We need 1,200 holders a year for M8 x 1 inductive switches on the side of a gripper. They leave the works without a switch; the customer adds it later with one key.

- Datum: the flat seat on the gripper. x runs across, y along the switch toward the rear, z outward.
- Switch: 8 mm threaded barrel along y, axis at x 0, z 7. It is pushed in from the rear, then held against pulling and turning without damage.
- Seat: a recess from x -12.5 to 12.5 and from y -11 to 10.5, with 3.5 mm corners at its front end.
- M3 threads in the seat, 6.3 deep: at x -6.4, y ±3.75, and at x 6.4, y 0.
- Nothing may stand more than 16 above the seat.
- 5 to 90 °C, dry chips, robot vibration.

The holder must stay fixed while its grip on the switch opens and closes, so the two jobs are split. Two screws at x -6.4 fix one side. The other side is slit into two legs, and the third screw draws the outer leg onto the barrel.

Glass-filled PA6 is stiff enough to stay put and still lets the leg bend. Moulding gives the bore, slit and counterbores in one shot, which pays for a small tool at 1,200 a year.

The block is 20.5 x 16 x 13.5, with 0.6° draft. Its 8 mm bore meets a slit 1 mm wide. A cored space thins only the leg on the seat; the leg under the clamp screw's head stays solid, because it carries the screw's force.

Counterbores of 6 mm give the heads more play than the shanks have in their 3.2 holes, so heads seat without rubbing. The clamp screw's seat is 0.5 higher, which leaves thread to draw the leg down.

CAD program (FreeCAD, mm):

```python
"""Sensor bracket."""

import math
import FreeCAD as App
import Part
from FreeCAD import Vector

RECESS_R = 56
SWITCH_R = 63
BRACKET_W, BRACKET_H, BRACKET_T = 20.5, 16, 13.5
BRACKET_CORNER, BRACKET_ROUND = 1.5, 0.6
BRACKET_SCREW_X = 6.4
BRACKET_SCREW_PITCH = 7.5
BRACKET_CLEAR_D, BRACKET_HEAD_D, BRACKET_HEAD_DEPTH = 3.2, 6, 3  # a head has more play in its counterbore than its shank in the hole
FIXING_POINTS = tuple((-BRACKET_SCREW_X, side * BRACKET_SCREW_PITCH / 2) for side in (-1, 1))
CLAMP_POINT = (BRACKET_SCREW_X, 0)
SCREW_SEAT = BRACKET_T - BRACKET_HEAD_DEPTH
CLAMP_SEAT = SCREW_SEAT + 0.5  # the slack clamp screw stands proud, and has thread left to draw the leg onto a switch
CLAMP_D, SLIT_W = 8, 1  # clamps an M8 x 1 inductive switch
CORED_L, CORED_W, CORED_CORNER = 8.8, 2.6, 0.8  # in the seat leg only: the leg under the clamp screw's head is solid
DRAFT = 0.6
LEAN = math.tan(math.radians(DRAFT))


def spun(outline):
    """A body of revolution about z from its (r, z) outline."""
    points = [Vector(r, 0, z) for r, z in outline]
    face = Part.Face(Part.makePolygon(points + points[:1]))
    return face.revolve(Vector(0, 0, 0), Vector(0, 0, 1), 360)


def rounded_rectangle(width, height, radius, z):
    """A wire centred on the z axis."""
    x, y = width / 2 - radius, height / 2 - radius
    edges = []
    for i, (cx, cy) in enumerate(((x, y), (-x, y), (-x, -y), (x, -y))):
        start, middle, end = [
            Vector(cx + radius * math.cos(a), cy + radius * math.sin(a), z)
            for a in (math.radians(90 * i + turn) for turn in (0, 45, 90))
        ]
        if edges:
            edges.append(Part.LineSegment(last, start).toShape())
        else:
            first = start
        edges.append(Part.Arc(start, middle, end).toShape())
        last = end
    edges.append(Part.LineSegment(last, first).toShape())
    return Part.Wire(edges)


def bracket_clamp_room():
    """The switch's straight bore, and the cored room and slit beside it, which widen toward the rear."""
    height = SWITCH_R - RECESS_R
    bore = Part.makeCylinder(CLAMP_D / 2, BRACKET_H, Vector(0, -BRACKET_H / 2, height), Vector(0, 1, 0))
    cored, slit = [], []
    for side in (-1, 1):
        y = side * BRACKET_H / 2
        grow = (1 + side) * BRACKET_H * LEAN

        # The cored room, from the middle of the slit down
        right = CORED_L + grow / 2
        bottom = height + (SLIT_W + grow) / 2 - (CORED_W + grow)
        cx, cz = right - CORED_CORNER, bottom + CORED_CORNER
        diagonal = CORED_CORNER * math.sqrt(0.5)
        a = Vector(0, y, height)
        b = Vector(right, y, height)
        c = Vector(right, y, cz)
        d = Vector(cx, y, bottom)
        e = Vector(0, y, bottom)
        cored.append(Part.Wire([
            Part.LineSegment(a, b).toShape(),
            Part.LineSegment(b, c).toShape(),
            Part.Arc(c, Vector(cx + diagonal, y, cz - diagonal), d).toShape(),
            Part.LineSegment(d, e).toShape(),
            Part.LineSegment(e, a).toShape(),
        ]))

        low, high = height - (SLIT_W + grow) / 2, height + (SLIT_W + grow) / 2
        slit.append(Part.makePolygon([
            Vector(0, y, low),
            Vector(BRACKET_W / 2, y, low),
            Vector(BRACKET_W / 2, y, high),
            Vector(0, y, high),
            Vector(0, y, low),
        ]))
    return [bore, Part.makeLoft(cored, True, True), Part.makeLoft(slit, True, True)]


def bracket_seat_pin():
    clear, height = BRACKET_CLEAR_D / 2, SWITCH_R - RECESS_R
    return Part.makeCone(clear + 2 * height * LEAN, clear + height * LEAN, height)


clear = BRACKET_CLEAR_D / 2
inset = BRACKET_T * LEAN
bracket = Part.makeLoft([
    rounded_rectangle(BRACKET_W, BRACKET_H, BRACKET_CORNER, 0),
    rounded_rectangle(BRACKET_W - 2 * inset, BRACKET_H - 2 * inset, BRACKET_CORNER - inset, BRACKET_T),
], True, True)
top_edges = [e for e in bracket.Edges if e.CenterOfMass.z > BRACKET_T - 0.01]
bracket = bracket.makeFillet(BRACKET_ROUND, top_edges)
for room in bracket_clamp_room():
    bracket = bracket.cut(room)

# Counterbored screw holes; the clamp screw's hole in the seat leg draws the other way
head = BRACKET_HEAD_D / 2
for seat, points in ((SCREW_SEAT, FIXING_POINTS), (CLAMP_SEAT, [CLAMP_POINT])):
    hole = spun([(0, 0), (clear, 0), (clear + seat * LEAN, seat), (head - (BRACKET_T - seat) * LEAN, seat), (head, BRACKET_T), (0, BRACKET_T)])
    for x, y in points:
        bracket = bracket.cut(hole.translated(Vector(x, y, 0)))
bracket = bracket.cut(bracket_seat_pin().translated(Vector(*CLAMP_POINT, 0)))

result = bracket.removeSplitter()
Part.show(result)
```
